When someone tugs at a delivery robot's locked lid, the lock's claw pulls upward on its pivot. This part holds the pivot.

Datum: robot's middle; x to the rear, y to the right, z up from the hip axes.

- Pivot: a shoulder screw along y at x = 228, z = 325, with an M6 stem, 10 mm long, that takes a nut. Its shoulder must stand on a face at y = −3.25; the claw's middle runs at y = 0.
- Pull: 340 N upward.
- Rear wall of the cargo space: outer face x = 190, 4.5 mm holes at y = −20, z = 293 and 337, screws entering from inside.
- Deck: top at z = 92.5, with an M4 nut at x = 233, y = 9. The rear wall's foot, 2 mm thick, lies on it as far as x = 222.
- The claw and its servo fill the side toward +y, around z = 325.
- Behind the rear panel, which has open vents; some rain runs down to the deck here. 20 a year.

A 340 N pull should not hang on the thin rear wall alone, so the part reaches down to the deck. It is one piece of 3 mm 5052-H32, laser-cut and bent, which needs no welding.

The upper plate, 62 mm high, has the pivot's 6.2 mm hole and gives the shoulder its face at y = −3.25. The M6 stem measures up to 5.97 mm, and a laser-cut hole can come out 0.1 mm small: a plain 6 mm hole would then stop the stem, while this one still leaves it 0.13 mm. One edge folds away from the claw onto the wall, where two clinch nuts take the screws from inside. These keep the plate upright.

From the plate a strap 20 mm wide runs straight down and folds under the claw's side to the deck screw. In tension it sees only 340 / 60 = 6 MPa. The fold is the weak place: with the screw 13.75 mm from the strap's middle, 340 × 13.75 / 30 = 156 MPa if the foot took everything. That is below the alloy's yield of about 190 MPa, and the wall's screws take a share.

The part in build123d (millimetres):

```python
"""Lock post. Carries the claw's pivot. Its strap takes a pull on the locked lid straight down to the deck."""

import math
from typing import NamedTuple
from build123d import *

SHEET = 2.5
DECK_Z = 90
DECK_TOP = DECK_Z + SHEET
WALL_X = 190
LOCK_X = 228
LOCK_Z = 325
PITCH = {2.5: 0.45, 3: 0.5, 4: 0.7, 5: 0.8, 6: 1, 8: 1.25, 16: 1.5}
CLEAR = {2.5: 2.9, 3: 3.4, 4: 4.5, 5: 5.5, 6: 6.6, 8: 8.5}
CLINCH = {3: (4.2, 6.3, 1.5), 4: (5.4, 7.9, 2), 5: (6.4, 8.7, 2)}  # shank, body, height
X, Y, Z = Vector(1, 0, 0), Vector(0, 1, 0), Vector(0, 0, 1)
HEAD = (Align.CENTER, Align.CENTER, Align.MAX)


class Holes(NamedTuple):
    """Like holes that go in against `out`. kind: drill, ream, tap, sink (countersunk for that screw) or flat (flat bottom)."""

    kind: str
    d: float
    points: list
    out: Vector
    depth: float
    through: bool = True

    def places(self, lift=0):
        return [facing(Vector(p) + self.out * lift, self.out) for p in self.points]

    def reversed(self):
        """The same through holes, entered from the other side."""
        return self._replace(points=[tuple(Vector(p) - self.out * self.depth) for p in self.points], out=-self.out)

    def as_(self, kind, d, lift, depth, through=True):
        """The same pattern in the piece that lies `lift` further out."""
        return Holes(kind, d, [tuple(Vector(p) + self.out * lift) for p in self.points], self.out, depth, through)


def facing(at, out):
    return Plane(at, x_dir=Y.cross(out) if abs(Vector(out).Y) < 0.9 else X, z_dir=out).location


def cut(*groups):
    """Cuts groups of holes from the part that is being built."""
    for h in groups:
        with Locations(*h.places()):
            Cylinder((CLEAR[h.d] if h.kind == "sink" else h.d) / 2, h.depth, rotation=(0, 0, 35), align=HEAD, mode=Mode.SUBTRACT)
            if h.kind == "tap" and not h.through:
                Cylinder((h.d - PITCH[h.d]) / 2, h.depth + 3 * PITCH[h.d], rotation=(0, 0, 35), align=HEAD, mode=Mode.SUBTRACT)
            if h.kind == "ream" and not h.through:
                Cylinder(h.d / 2 - 0.1, h.depth + 1, align=HEAD, mode=Mode.SUBTRACT)
            if h.kind == "sink":
                Cone(h.d / 2, 1.12 * h.d, 0.62 * h.d, rotation=(0, 0, 35), align=HEAD, mode=Mode.SUBTRACT)


def folded(path, t, plane):
    """The section of a sheet whose middle runs along path, bent at an inside radius of one thickness."""
    with BuildLine() as middle:
        FilletPolyline(*path, radius=1.5 * t)
    return plane * Face(middle.wire().offset_2d(t / 2, side=Side.BOTH)) - [plane * square_end(a, b, t) for a, b in (path[:2], path[:-3:-1])]


def square_end(end, inner, t):
    return Pos(*end) * Rot(0, 0, math.degrees(math.atan2(end[1] - inner[1], end[0] - inner[0]))) * Pos(t / 2, 0) * Face.make_rect(t, 1.2 * t)


def through(d, points, out, t):
    return Holes("drill", d, points, out, t)


LOCK_FOOT = (233, 9)
LOCK_SCREW_Y, LOCK_SCREW_Z = (-20, 42), (293, 337)  # for the lock post and the lock bracket
CLAW_Y = -2
SERVO_Z = LOCK_Z - 10
LOCK_T = 3
LOCK_H = 62
LOCK_POST_NUTS, LOCK_NUTS = (through(CLINCH[4][0], [(WALL_X + LOCK_T, y, z) for z in LOCK_SCREW_Z], X, LOCK_T) for y in LOCK_SCREW_Y)
PIVOT = (8, 6, 6, 10)
PIVOT_Y = CLAW_Y - 1.25
PIVOT_HOLE = through(PIVOT[2] + 0.2, [(LOCK_X, PIVOT_Y, LOCK_Z)], Y, LOCK_T)  # passes the stem even if the laser cuts it 0.1 small
STRAP_W, STRAP_SCREW = 20, through(CLEAR[4], [(*LOCK_FOOT, DECK_TOP + LOCK_T)], Z, LOCK_T)

x, y, z = WALL_X + LOCK_T / 2, PIVOT_Y - LOCK_T / 2, DECK_TOP + LOCK_T / 2
with BuildPart() as post:
    extrude(folded([(x, LOCK_SCREW_Y[0] - 9), (x, y), (LOCK_X + 10, y)], LOCK_T, Plane.XY.offset(SERVO_Z)), amount=LOCK_H / 2, both=True)
    extrude(folded([(y, SERVO_Z), (y, z), (LOCK_FOOT[1] + 8, z)], LOCK_T, Plane.YZ.offset(LOCK_FOOT[0])), amount=STRAP_W / 2, both=True)
    cut(LOCK_POST_NUTS, PIVOT_HOLE, STRAP_SCREW)

result = post.part
```
